Design the support between a track beam and its running rail. Datum: the inner side and the top of the beam's box tube, which is 120 mm wide with an 8 mm wall and corners rounded to 16 mm outside.

The rail is a flat bar, 160 x 25 mm and 2,412.5 mm long. Its inner edge lies 20 mm out from the datum side and its underside 20 mm above the tube. Six M20 bolts hold it, 460 mm apart, on a line 80 mm from the datum side; the tube has 22 mm clearance holes under them. Rollers run on the overhanging part, 160 mm from the datum side. In an emergency stop, one presses down with up to 14 kN or lifts with 9 kN.

The beam is welded and won't be straight afterwards, but the rail must be, and it must go back to the same line after a change. We need 300 a year.

The support has to be welded to the tube and still end up straight, so it needs metal to machine after welding. I saw a bright flat of S355, 100 x 25 mm, to the rail's length. It stands 10 mm in from both sides of the tube, which leaves room for the seams. The tube's corners begin 6 mm further in, so there is a gap of 16 - √(16² - 6²) = 1.2 mm under each long edge, which the seam fills.

On the finished beam the top is milled down to 20 mm, except for a lip 10 mm wide along the inner edge. That lip stands 5 mm high and is the shoulder that the rail is pushed against, so a new rail finds the old line.

The roller sits 50 mm outside the seat's edge and the bolts 30 mm inside it. So 14 kN on the rail pulls 14 x 50 / 30 = 23 kN at the bolts, which is light work for M20. They are tapped through the full 20 mm, one diameter of thread, and their tips run on into the tube's holes.

CAD program (build123d, mm):

```python
"""Rail seat. y counts from the beam's middle and z from the floor: the tube's inner side is at y = 120, its top at z = 270."""

from typing import NamedTuple
from build123d import *

class Holes(NamedTuple):
    """Like holes in one face. Spots are (y, z) on an X face, (x, z) on a Y face and (x, y) on a Z face."""
    out: str
    level: float
    spots: list
    d: float
    depth: float
    kind: str = "through"  # or blind, tap, tap through, ream, ream through
    sink: tuple = (0, 0)  # counterbore: diameter, depth


def grid(us, vs):
    return [(u, v) for u in us for v in vs]


def row(pitch, count, middle=0.0):
    return [middle + pitch * (k - (count - 1) / 2) for k in range(count)]


PITCH = {3: 0.5, 4: 0.7, 5: 0.8, 6: 1, 8: 1.25, 10: 1.5, 12: 1.75, 16: 2, 20: 2.5, 24: 3}  # ISO 261
CLEAR = {3: 3.4, 4: 4.5, 5: 5.5, 6: 6.6, 8: 9, 10: 11, 12: 13.5, 16: 17.5, 20: 22}  # ISO 273, medium
TUBE_Z = (70, 270)
RAIL_L = 2412.5
SEAT_Y, RAIL_Y, RAIL_Z, RAIL_SCREW_Y = (130, 230), (140, 300), (290, 315), 200
SEAT_SHOULDER_Z = 295  # the rails lie against this shoulder
RAIL_HOLES = Holes("+Z", RAIL_Z[1], grid(row(460, 6), [RAIL_SCREW_Y]), CLEAR[20], 25)  # the outer bolts hold the rail's ends level with its neighbour
SEAT_TAPS = Holes("+Z", RAIL_Z[0], RAIL_HOLES.spots, 20, 20, "tap through")
AXES = {"X": Vector(1, 0, 0), "Y": Vector(0, 1, 0), "Z": Vector(0, 0, 1)}
CUT = Mode.SUBTRACT


def way(out):
    return AXES[out[1]] * (1 if out[0] == "+" else -1)


def point(axis, level, spot=(0, 0)):
    return Vector({"X": (level, *spot), "Y": (spot[0], level, spot[1]), "Z": (*spot, level)}[axis[-1]])


def across(axis, level):
    return {"X": Plane.YZ.offset(level), "Y": Plane.XZ.offset(-level), "Z": Plane.XY.offset(level)}[axis]


def outline(corners):
    """A sketch through corners (u, v) or (u, v, radius)."""
    if sum(a[0] * b[1] - a[1] * b[0] for a, b in zip(corners, [*corners[1:], corners[0]])) < 0:
        corners = corners[::-1]
    with BuildSketch(mode=Mode.PRIVATE) as s:
        Polygon(*[c[:2] for c in corners], align=None)
        for c in corners:
            if len(c) > 2:
                fillet(s.vertices().sort_by_distance((*c[:2], 0))[0], c[2])
    return s.sketch


def rect(w, h, *spots, r=0, turn=0):
    with BuildSketch(mode=Mode.PRIVATE) as s, Locations(*(spots or [(0, 0)])):
        RectangleRounded(w, h, r, rotation=turn) if r else Rectangle(w, h, rotation=turn)
    return s.sketch


def between(us, vs, r=0):
    return rect(abs(us[1] - us[0]), abs(vs[1] - vs[0]), (sum(us) / 2, sum(vs) / 2), r=r)


def pad(axis, sketch, a, b, mode=Mode.ADD):
    """Extrudes a sketch along an axis from level a to level b."""
    return extrude(across(axis, min(a, b)) * sketch, amount=abs(b - a), dir=AXES[axis], mode=mode)


def turned(axis, profile, at=(0, 0), mode=Mode.ADD, ring=False):
    """Revolves (diameter, level[, radius]) corners about an axis; unless it is a ring, both ends close on the axis."""
    corners = [(c[0] / 2, *c[1:]) for c in profile] + ([] if ring else [(0, profile[-1][1]), (0, profile[0][1])])
    radial = AXES["Z" if axis != "Z" else "X"]
    plane = Plane(point(axis, 0, at), x_dir=radial, z_dir=radial.cross(AXES[axis]))
    return revolve(plane * outline(corners), Axis(plane.origin, AXES[axis]), mode=mode)


def stepped(steps):
    """The profile of (diameter, from, to) steps."""
    return [(d, level) for d, a, b in steps for level in (a, b)]


def drill(*patterns):
    """Threads are plain at their major diameter; a blind one is drilled three pitches deeper."""
    tools = []
    for h in patterns:
        steps = [(h.sink[0], 0, -h.sink[1])] * bool(h.sink[1]) + [(h.d, -h.sink[1], -h.depth)]
        if h.kind == "tap":
            steps.append((h.d - PITCH[h.d], -h.depth, -h.depth - 3 * PITCH[h.d]))
        if h.kind == "ream":
            steps.append((h.d - 0.2, -h.depth, -h.depth - 1))
        tool = turned("Z", stepped(steps), mode=Mode.PRIVATE)
        tools += [Plane(point(h.out, h.level, spot), z_dir=way(h.out)).location * tool for spot in h.spots]
    add(tools, mode=CUT)


def make_rail_seat(*more):
    """Its face and shoulder are milled on the welded beam."""
    with BuildPart() as p:
        pad("X", between(SEAT_Y, (TUBE_Z[1], SEAT_SHOULDER_Z)) - between(RAIL_Y, RAIL_Z), -RAIL_L / 2, RAIL_L / 2)
        drill(SEAT_TAPS, *more)
    return p.part


result = make_rail_seat()
```
